Design the fixed half of the hinge that lets a drone's rotor arm fold 90° down. Datum: the split face is x = 0, x points outboard, and the arm tube's axis is z = 0.

- **Inner tube:** 25 mm outside, ends at x = -11, with a 3.1 mm locating hole in its +y side at x = -24. Three leads run through it and across the joint.
- **Moving half:** a 12 mm wide knuckle of 5 mm radius turns about y at x = 0, z = -17.5 on a 4.96 mm pin that grips 31 mm. A friction washer each side, 10 mm across, is squeezed to 1.2 mm.
- **Shut:** its stop face lands on x = 0 above z = 11, 31 mm wide. Its locking tongue passes over at z = 20.3, and an M5 lock screw enters at x = -5.
- **Open:** its heel needs a stop at x = -5.3, 2 to 8 mm below the pin.

Thrust is 88 N upwards, 415 mm outboard. It works in pesticide mist. Yearly need: 1,200.

Thrust puts 88 x 0.415 = 36.5 N m on the joint. Between the pin and the middle of the stop face there are 33 mm, so each takes 1.1 kN. On a 31 x 9 mm face that is only 4 MPa, and 6061-T6 is ample. I mill it from solid, since the ears, sleeve and stop must stay true to each other.

The gap between the ears is 14.4 mm, for the knuckle and both squeezed washers. That leaves ears 8.3 mm thick, with 13 MPa in the pin holes. The gap's floor lies at x = -5.3 and runs down to z = -25.5, so it is also the stop for the open arm.

The tube enters 31 mm into a 25.1 mm bore. A slit and an M3 pinch screw clamp it, and an M3 locating screw enters its hole. The 19 mm cable bore is chamfered at the split to spare the leads. The M5 thread is 10.5 mm long. A further cross hole, M3, takes a drag screw that bears on the lock's thread.

CAD program (CadQuery, mm):

```python
"""Fold fork."""

import math
import cadquery as cq

M3 = 3
M5 = 5
M3_CLEAR = 3.4
LEAD_IN = 0.5
TUBE_PLAY = 0.1
TUBE_D = 25
SLEEVE_D, SLEEVE_W, SLEEVE_FLATS = 32, 31, 29
SLEEVE_BORE = TUBE_D + TUBE_PLAY
CABLE_BORE, CABLE_EASE = 19, 0.8  # its edges at the fold are chamfered for the leads
PINCH_L, PINCH_W, PINCH_LOW, PINCH_Z = 8, 12, -21, -17.5
SLIT_W, SLIT_L = 2, 21
LOCATE_BACK = 18
FOLD_END, FOLD_SEAT = 42, 11  # the sleeve's mouth and the tube's stop, from the split
FIXED_HEAD = 11
FOLD_TOP = 20
PIVOT_Z, KNUCKLE_R, PIVOT_D = -17.5, 5, 5
KNUCKLE_W = 12
WASHER_T = 1.5
WASHER_SQUEEZE = 0.3
FORK_W = KNUCKLE_W + 2 * (WASHER_T - WASHER_SQUEEZE)
NOTCH_TOP, NOTCH_R = -11, 2
HEEL = 5.3
FORK_CHIN = 8
LOCK_X = -5
DRAG_Z = 16.5  # a nylon-tipped screw bears on the lock's thread, so that it cannot shake loose


def span(x, y, z):
    """A box between limits."""
    return cq.Workplane(origin=(min(x), min(y), min(z))).box(
        max(x) - min(x), max(y) - min(y), max(z) - min(z), centered=False
    )


def rod(d, start, way, length):
    """A cylinder from a point along a direction."""
    return cq.Workplane(obj=cq.Solid.makeCylinder(d / 2, length, cq.Vector(*start), cq.Vector(*way)))


def sleeve():
    """The outside of a sleeve along x, with its pinch lug under the mouth."""
    r, corner_x = SLEEVE_D / 2, PINCH_W / 2 - 0
    touch = math.atan2(PINCH_LOW, corner_x) + math.acos(r / math.hypot(corner_x, PINCH_LOW))
    x, y = r * math.cos(touch), r * math.sin(touch)
    return (
        cq.Workplane("YZ", origin=(-FIXED_HEAD, 0, 0))
        .moveTo(x, y)
        .lineTo(corner_x, PINCH_LOW)
        .lineTo(-corner_x, PINCH_LOW)
        .lineTo(-x, y)
        .threePointArc((0, r), (x, y))
        .close()
        .extrude(FIXED_HEAD - FOLD_END)
        .intersect(cq.Workplane().box(3 * FOLD_END, SLEEVE_W, SLEEVE_FLATS))
        .union(span((-FOLD_END, PINCH_L - FOLD_END), (-PINCH_W / 2, PINCH_W / 2), (PINCH_LOW, -SLEEVE_FLATS / 2)))
    )


def bore():
    """Tube seat and cable bore, eased at the mouth and on the split face."""
    r, cable_r = SLEEVE_BORE / 2, CABLE_BORE / 2
    return (
        cq.Workplane("XY")
        .polyline([
            (-FOLD_END, 0),
            (-FOLD_END, r + LEAD_IN),
            (-FOLD_END + LEAD_IN, r),
            (-FOLD_SEAT, r),
            (-FOLD_SEAT, cable_r),
            (-CABLE_EASE, cable_r),
            (0, cable_r + CABLE_EASE),
            (0, 0),
        ])
        .close()
        .revolve(360, (0, 0), (1, 0))
    )


def slit():
    """The slit that lets the pinch screw close the sleeve."""
    return (
        cq.Workplane("XY", origin=(-FOLD_END, 0, PINCH_LOW))
        .slot2D(2 * SLIT_L + SLIT_W, SLIT_W)
        .extrude(-PINCH_LOW - TUBE_D / 2 + 1)
    )


def fork_gap():
    """The gap between the fork's ears."""
    return (
        cq.Workplane("YZ", origin=(-HEEL, 0, NOTCH_TOP - SLEEVE_D / 2))
        .rect(FORK_W, SLEEVE_D)
        .extrude(HEEL + 2 * KNUCKLE_R)
        .edges("|X")
        .fillet(NOTCH_R)
    )


pinch = PINCH_L / 2 - FOLD_END

result = (
    span((-FIXED_HEAD, 0), (-SLEEVE_W / 2, SLEEVE_W / 2), (PIVOT_Z - FORK_CHIN, FOLD_TOP))
    .union(sleeve())
    .union(rod(2 * KNUCKLE_R, (0, -SLEEVE_W / 2, PIVOT_Z), (0, 1, 0), SLEEVE_W))
    .cut(fork_gap())
    .cut(bore())
    .cut(slit())
    .cut(rod(M3_CLEAR, (pinch, 0, PINCH_Z), (0, 1, 0), PINCH_W))
    .cut(rod(M3, (pinch, 0, PINCH_Z), (0, -1, 0), PINCH_W))
    .cut(rod(M3, (LOCATE_BACK - FOLD_END, 0, 0), (0, 1, 0), SLEEVE_D))
    .cut(rod(PIVOT_D, (0, -SLEEVE_D / 2, PIVOT_Z), (0, 1, 0), SLEEVE_D))
    .cut(rod(M5, (LOCK_X, 0, 0), (0, 0, 1), FOLD_TOP))
    .cut(rod(M3, (LOCK_X, 0, DRAG_Z), (0, 1, 0), SLEEVE_W))
)
```
